A rotary table for milling machines has an opening in the top of its iron housing, above the worm wheel. Design the cover for it. It carries the filler plug, which is also the breather, and comes off when someone needs to look at the wheel.

All depths are from the housing's top face, on the opening's vertical axis:

- Recess: 70 mm diameter, 8 mm deep.
- Bore below it: 40 mm diameter, down to 28 mm, with a 1.5 mm chamfer at its mouth.
- Recess floor: four blind M5 threads, 12 mm deep from that floor, equally spaced on a 56 mm circle.
- Filler plug: G1/4, on the axis, with 10 mm of thread and its own seal. Its top sits flush.
- Wheel: its rim turns 43 mm down.

Nothing may stand above the top face, screw heads included. Flood coolant and chips land on the cover; below it is oil mist at air pressure. It bears no working load. We build 300 tables a year, with one cover each.

Apart from four screw holes the cover is round about one axis, so it is turned from C45 and then drilled. It is blackened.

- **Sealing:** coolant will stand in the recess, so an O-ring of 2 mm cord seals on the 40 mm bore. Its groove is 1.5 mm deep, which leaves 1.55 mm to the bore's wall and squeezes the cord by about 0.45 mm however hard the screws are pulled. The groove starts 2.6 mm below the flange, past the bore's 1.5 mm chamfer. The screws lie outside the ring in blind threads, so they need no seals.
- **Fit:** the 39.9 mm spigot locates the cover. The 69.4 mm flange has 0.3 mm of room all round, so the two diameters don't fight.
- **Thickness:** the 8 mm flange fills the recess flush. Alone it would be too thin for the plug's 10 mm of thread; with the spigot there is 16 mm.
- **Screws:** counterbores 5.5 mm deep sink the 5 mm heads of M5 cap screws and leave 2.5 mm of steel under them.

The spigot ends 27 mm above the wheel.

The part in FreeCAD (millimetres):

```python
"""Top cover."""

from math import cos, hypot, radians, sin
import FreeCAD as App
import Part
from FreeCAD import Vector

G14 = 13.16
CLEAR = {4: 4.5, 5: 5.5, 6: 6.6, 8: 9, 12: 13.5}
SINK = {4: (8, 4.5), 5: (10, 5.5), 6: (11, 6.5), 8: (14, 10), 12: (20, 13)}  # counterbores: diameter, depth
EASY = 0.05
CORD = {2: (1.55, 2.8), 3: (2.4, 4)}
LID_R = 35
LID_T = 8
LID_PILOT = 20
LID_BOLTS = (28, 4, 45)


def seal_groove(radius, middle, cord, way=-1, deeper=0):
    depth, width = CORD[cord]
    return radius + way * (depth + deeper), radius - way, middle - width / 2, middle + width / 2


def plain(radius, start, end, chamfer=0.5):
    return [(radius, start, chamfer), (radius, end, chamfer)]


LID = [(LID_PILOT - EASY, -2 * LID_T, 1), (LID_PILOT - EASY, -LID_T), (LID_R - 0.3, -LID_T, 0.5), (LID_R - 0.3, 0, 1)], plain(G14 / 2, -2 * LID_T, 0, 0)
LID_GROOVE = seal_groove(LID_PILOT, -1.5 * LID_T, 2)


def circle(bolts):
    radius, count, first = bolts
    return [(radius * cos(a), radius * sin(a)) for a in (radians(first + 360 * k / count) for k in range(count))]


def chamfered(outline):
    """The corners of a turned outline, with each chamfer as two of them."""
    points = []
    for k, (r, z, *size) in enumerate(outline):
        if not any(size):
            points.append((r, z))
            continue
        for near_r, near_z, *_ in (outline[k - 1], outline[(k + 1) % len(outline)]):
            step = size[0] / hypot(near_r - r, near_z - z)
            points.append((r + (near_r - r) * step, z + (near_z - z) * step))
    return points


def section(outside, bore):
    points = [Vector(r, 0, z) for r, z in chamfered(bore + outside[::-1])]
    return Part.Face(Part.makePolygon(points + points[:1]))


def band(r0, r1, z0, z1):
    return section(plain(r1, z0, z1, 0), plain(r0, z0, z1, 0))


def turned(face):
    return face.revolve(Vector(0, 0, 0), Vector(0, 0, 1), 360)


def sunk(d, places):
    width, depth = SINK[d]
    tools = []
    for x, y in places:
        hole = Part.makeCylinder(CLEAR[d] / 2, 2 * LID_T, Vector(x, y, -2 * LID_T))
        head = Part.makeCylinder(width / 2, depth, Vector(x, y, -depth))
        tools.append(hole.fuse(head))
    return tools


lid = turned(section(*LID))
lid = lid.cut(turned(band(*LID_GROOVE)))
for tool in sunk(5, circle(LID_BOLTS)):
    lid = lid.cut(tool)

result = lid.removeSplitter()
Part.show(result)
```
